This part holds a 6 kg battery low in a robot chassis and carries the emergency stop button behind it; 100 are needed a year. The datum is the rear support bar's centre line, at its top face and the vehicle's middle. A second bar lies 160 mm ahead; both are 20 mm wide 304 tube, with posts 335 mm apart in the clear. The battery's foot, 141 × 191 mm, is centred 86 mm ahead, and a welded stop plate stands before it at 157 mm. Foam pads, 32 mm high, wedge it at the sides (18 mm thick) and rear (26 mm), squeezed by about 30%. Its flange overhangs the foot, with its underside 147 mm up. The button needs a 16 mm panel mounting 99 mm up. Two M5 weld screws, 20 mm apart and 131 mm up, hold a clamp on the flange. A 3 g jolt pulls there with 182 N upward, 11 mm ahead of the panel's middle plane, and 105 N lengthwise, 155 mm up.

One sheet can do all these jobs, so the cradle is laser-cut from 3 mm 304 and folded up on three sides. It welds straight to the bars.

The floor is 222 mm wide over the side walls. That leaves 216 mm inside and squeezes the 18 mm pads to about 12 mm. The walls are 45 mm high, enough to back the pads fully. The front stays open, and the floor runs on past the second bar and the stop plate.

From the rear wall a 56 mm wide upstand rises to 140 mm, 7 mm below the battery's flange. It has a 16.2 mm hole for the button and two 5.5 mm holes for the weld screws.

The jolt bends the rear fold with about 18 N m. If only 75 mm of its width works, that is 112 mm³ and 160 MPa, under the 205 MPa yield. The inside bend radius is 3 mm, and cut-outs at the ends of the folds keep them from tearing.

The model, in CadQuery:

```python
"""Cradle. x points ahead, and the rear bar's centre line lies at x = -400; z = 0 is the bars' top face.
HANGER_TOP (that same face), STOP_Z, UPSTAND_TOP and WELD_SCREW_Z are heights above the ground."""

import math

import cadquery as cq

CLEAR = {2: 2.2, 3: 3.4, 4: 4.5, 5: 5.5, 6: 6.6, 8: 9}
HANGER_TOP = 86
SHEET = 3  # thickness
CRADLE_W, CRADLE_H, CRADLE_BEND, CRADLE_WALL_R = 222, 45, 3, 5
CRADLE_REAR, CRADLE_SIDE, CRADLE_REAR_W = -406, (-398, -255), 196
TONGUE_FRONT, TONGUE_R = -215, 6
TONGUE_HOLES, TONGUE_HOLE_D = [(-221, y) for y in (-97, 0, 97)], 5
STOP_Z = 185
STOP_HOLE = 16.2
UPSTAND_W, UPSTAND_TOP, UPSTAND_R = 56, 226, 8  # the part of the cradle's rear wall that carries the button and the battery's hold-down
WELD_SCREW, WELD_SCREW_PITCH, WELD_SCREW_Z = (5, 12, 12, 2), 20, 217  # DIN 34817: thread, length, head across and high


def folded_wall(plane, height, thickness, radius):
    """A wall and its bend, seen along the bend; the origin is the outer corner, the floor lies toward -x."""
    outer = radius + thickness
    s = math.sqrt(0.5)
    return (
        cq.Workplane(plane)
        .moveTo(-outer, 0)
        .threePointArc((-outer + outer * s, outer - outer * s), (0, outer))
        .lineTo(0, height)
        .lineTo(-thickness, height)
        .lineTo(-thickness, outer)
        .threePointArc((-outer + radius * s, outer - radius * s), (-outer, thickness))
        .close()
    )


def cradle_floor():
    """The flat of the cradle's floor, up to where its bends begin."""
    bend = CRADLE_BEND + SHEET
    return (
        cq.Workplane("XY")
        .box(TONGUE_FRONT - CRADLE_REAR - bend, CRADLE_W - 2 * bend, SHEET, centered=(False, True, False))
        .translate((CRADLE_REAR + bend, 0, 0))
        .edges("|Z and >X")
        .fillet(TONGUE_R)
        .pushPoints([(CRADLE_SIDE[1] + SHEET / 2, y * (CRADLE_W / 2 - bend)) for y in (-1, 1)])
        .rect(SHEET, 2 * SHEET)  # bend relief
        .extrude(SHEET, combine="cut")
        .pushPoints([(CRADLE_REAR, y * CRADLE_W / 2) for y in (-1, 1)])
        .rect(2 * (CRADLE_SIDE[0] - CRADLE_REAR), CRADLE_W - CRADLE_REAR_W)  # corner relief
        .extrude(SHEET, combine="cut")
        .pushPoints(TONGUE_HOLES)
        .circle(TONGUE_HOLE_D / 2)
        .extrude(SHEET, combine="cut")
    )


def upstand():
    """The upstand with the holes for stop button and weld screws, from the top of the cradle's rear wall."""
    foot = HANGER_TOP + CRADLE_H
    height = UPSTAND_TOP - foot
    return (
        cq.Workplane("YZ", origin=(CRADLE_REAR, 0, CRADLE_H))
        .moveTo(0, height / 2)
        .rect(UPSTAND_W, height)
        .extrude(SHEET)
        .edges("|X and >Z")
        .fillet(UPSTAND_R)
        .pushPoints([(0, STOP_Z - foot)])
        .circle(STOP_HOLE / 2)
        .extrude(SHEET, combine="cut")
        .pushPoints([(y * WELD_SCREW_PITCH / 2, WELD_SCREW_Z - foot) for y in (-1, 1)])
        .circle(CLEAR[WELD_SCREW[0]] / 2)
        .extrude(SHEET, combine="cut")
    )


part = cradle_floor()
for side in (-1, 1):
    wall = cq.Plane(origin=(sum(CRADLE_SIDE) / 2, side * CRADLE_W / 2, 0), xDir=(0, side, 0), normal=(side, 0, 0))
    part = part.union(
        folded_wall(wall, CRADLE_H, SHEET, CRADLE_BEND).extrude((CRADLE_SIDE[1] - CRADLE_SIDE[0]) / 2, both=True)
    )
rear = cq.Plane(origin=(CRADLE_REAR, 0, 0), xDir=(-1, 0, 0), normal=(0, 1, 0))
part = part.union(folded_wall(rear, CRADLE_H, SHEET, CRADLE_BEND).extrude(CRADLE_REAR_W / 2, both=True))
part = part.faces(">Z").edges().filter(lambda e: e.Length() < SHEET + 0.1).fillet(CRADLE_WALL_R)

result = part.union(upstand())
```
